A 50 kg instrument head hangs on two vertical ground rods, and this part joins one rod to the head plate. The rod is 25 mm h6, comes up through a 26 mm hole and ends 54.5 mm above the plate's top face, with an M8 thread in its end. The plate is 9.5 mm thick and has four M5 threads on a 58 mm circle about the rod. It must be possible to slide the part to where the rod stands before it is tightened. Each joint takes 245 N of weight and a tilting moment of 58 N m, because the head reaches forward. A plastic cover lies with its underside 102.5 mm above the plate, and a cap with an M20 thread, reaching 12 mm below that level, must hold there. 300 are needed a year, for a dry interior.

Everything lies round one axis, so I turn it from 6061-T6 bar and anodise it. The rod's bore is 25.03 mm and 54.5 mm deep; that length takes the 58 N m as a couple along the rod. Above it a 14 mm web with a 9 mm hole lets an M8 screw draw the rod's end home.

The foot is a flange of 70 mm diameter and 10 mm thickness. When the joint tips about the flange's edge, the two far screws take about 490 N each, and 61 N more from the weight, which M5 carries easily. Their 5.5 mm holes let the socket find its rod.

The 42 mm body leaves 8.5 mm of wall round the rod. It rises 102.5 mm to the cover's underside. Its top has an M20 thread 16 mm deep, 4 mm more than the cap needs, and the 17.5 mm core hole below passes the M8 screw's head.

The model, in build123d:

```python
"""Rod socket."""

import math
from build123d import *

UP = (0, 0, 1)
DOWN = (0, 0, -1)
RIGHT = (1, 0, 0)
BACK = (0, 1, 0)
STAND, HANG = (Align.CENTER, Align.CENTER, Align.MIN), (Align.CENTER, Align.CENTER, Align.MAX)


def circle(d, count, start=0):
    turns = [math.radians(start + 360 * k / count) for k in range(count)]
    return [(d / 2 * math.cos(a), d / 2 * math.sin(a)) for a in turns]


IN_3_8 = 9.53
IN_3_4 = 19.05
CORE = {3: 2.5, 4: 3.3, 5: 4.2, 6: 5, 8: 6.8, 10: 8.5, 12: 10.2, 20: 17.5}
CLEAR = {3: 3.4, 4: 4.5, 5: 5.5, 6: 6.6, 8: 9, 10: 11}
HEAD_Z = 508
HEAD_TOP = HEAD_Z + IN_3_8
LIFT_ROD_D = 25
LIFT_ROD_LENGTH = 450
YOKE_Z = 103
YOKE_TOP = YOKE_Z + IN_3_4
COVER_WALL = 3
PANEL_TOP = 623
PANEL_CEILING = PANEL_TOP - COVER_WALL
SOCKET_HOLES = circle(58, 4, 45)


def on_z(points, z):
    return [(x, y, z) for x, y in points]


def facing(points, way=UP, across=None):
    """Places at the points, with their z along the way."""
    way = Vector(way)
    return [Location(Plane(p, x_dir=across or (BACK if abs(way.X) > 0.9 else RIGHT), z_dir=way)) for p in points]


def spin(outline, mode=Mode.ADD):
    """Revolves an outline of (radius, z) about z; a third number chamfers that corner."""
    points = []
    for before, (r, z, *size), after in zip(outline[-1:] + outline, outline, outline[1:] + outline[:1]):
        corner = Vector(r, z)
        points += [corner + (Vector(*other[:2]) - corner).normalized() * size[0] for other in (before, after)] if size else [corner]
    with BuildSketch(Plane.XZ) as section:
        Polygon(*points, align=None)
    revolve(section.sketch, Axis.Z, mode=mode)


def drill(points, way, d, depth, blind=False):
    """Holes from the points, on a face that looks along the way; a blind one ends in the drill's point."""
    with Locations(*facing(points, way)):
        Cylinder(d / 2, depth, align=HANG, mode=Mode.SUBTRACT)
        if blind:
            with Locations(Location((0, 0, -depth), (180, 0, 0))):
                Cone(d / 2, 0, 0.3 * d, align=STAND, mode=Mode.SUBTRACT)


top, seat = PANEL_CEILING - HEAD_TOP, YOKE_TOP + LIFT_ROD_LENGTH - HEAD_TOP
with BuildPart() as socket:
    spin([(LIFT_ROD_D / 2 + 0.015, 0, 0.5), (35, 0, 0.5), (35, 10, 0.5), (21, 10), (21, top, 0.5), (10, top), (10, top - 16), (CORE[20] / 2, top - 16),
          (CORE[20] / 2, seat + 14), (CLEAR[8] / 2, seat + 14), (CLEAR[8] / 2, seat), (LIFT_ROD_D / 2 + 0.015, seat)])
    drill(on_z(SOCKET_HOLES, 0), DOWN, CLEAR[5], 10)

result = socket.part
```
